Behind a lifting column runs an open sheet-metal channel full of hoses and cables. It needs a removable cover against splashes from the rear and from above.

Heights are from the worktop, widths from the channel's left side. The channel is 126 mm wide and its top edge is at 532 mm. Its two rear flanges carry M4 nuts at 11 and 115 mm across, at heights 20, 230 and 470. A flat hose duct rises out of the channel. Its rear face lies 41 mm in front of the flanges' rear face, and the top is open between the two.

A 6 mm steel bracket for the air filters is bolted on from behind with the four lower screws, so the cover is clamped under it and must lie flat there. 40 a year.

Two open sides, rear and top, make an angle: one 2 mm DC01 sheet with one fold, laser-cut and powder-coated.

The rear leaf is as wide as the channel, 126 mm, and runs from 1 mm above the worktop to 537 mm. It lies flat on both flanges, so the bracket's four screws clamp flat sheets with no gap between them. The powder coat on the clamped faces still settles, so these four screws are tightened again after the first few days.

The upper leaf reaches forward over the opening and ends 1 mm short of the duct, so the cover comes straight off to the rear without catching. Its underside is 3 mm above the channel's edge, which keeps the fold's inner radius off that edge.

Six 4.5 mm holes match the M4 nuts. The upper two screws hold the lid alone; the lower four it shares with the bracket.

The model, in CadQuery:

```python
"""Box lid. The channel's left side is at x = -83 and its flanges' rear face at y = 118; z is the height above the worktop."""

import cadquery as cq

SKIN = 2
BOX_X, BOX_Y, BOX_H, DUCT_Y = (-83, 43), 118, 532, 77
LID_SCREWS = [(x, z) for x in (-72, 32) for z in (20, 230, 470)]
CLEARANCE = {3: 3.4, 4: 4.5, 5: 5.5, 6: 6.6, 8: 9, 10: 11}

back, top = BOX_Y + SKIN, BOX_H + SKIN + 3
bend = 2 * SKIN  # outer radius; the inner one is SKIN

lid = (
    cq.Workplane("YZ", origin=(BOX_X[0], 0, 0))
    .moveTo(back, 1)
    .lineTo(back, top - bend)
    .tangentArcPoint((back - bend, top), relative=False)
    .lineTo(DUCT_Y + 1, top)
    .lineTo(DUCT_Y + 1, top - SKIN)
    .lineTo(back - bend, top - SKIN)
    .tangentArcPoint((BOX_Y, top - bend), relative=False)
    .lineTo(BOX_Y, 1)
    .close()
    .extrude(BOX_X[1] - BOX_X[0])
)
lid = (
    lid.copyWorkplane(cq.Workplane("XZ", origin=(0, BOX_Y, 0)))
    .pushPoints(LID_SCREWS)
    .hole(CLEARANCE[4], SKIN)
)

result = lid
```
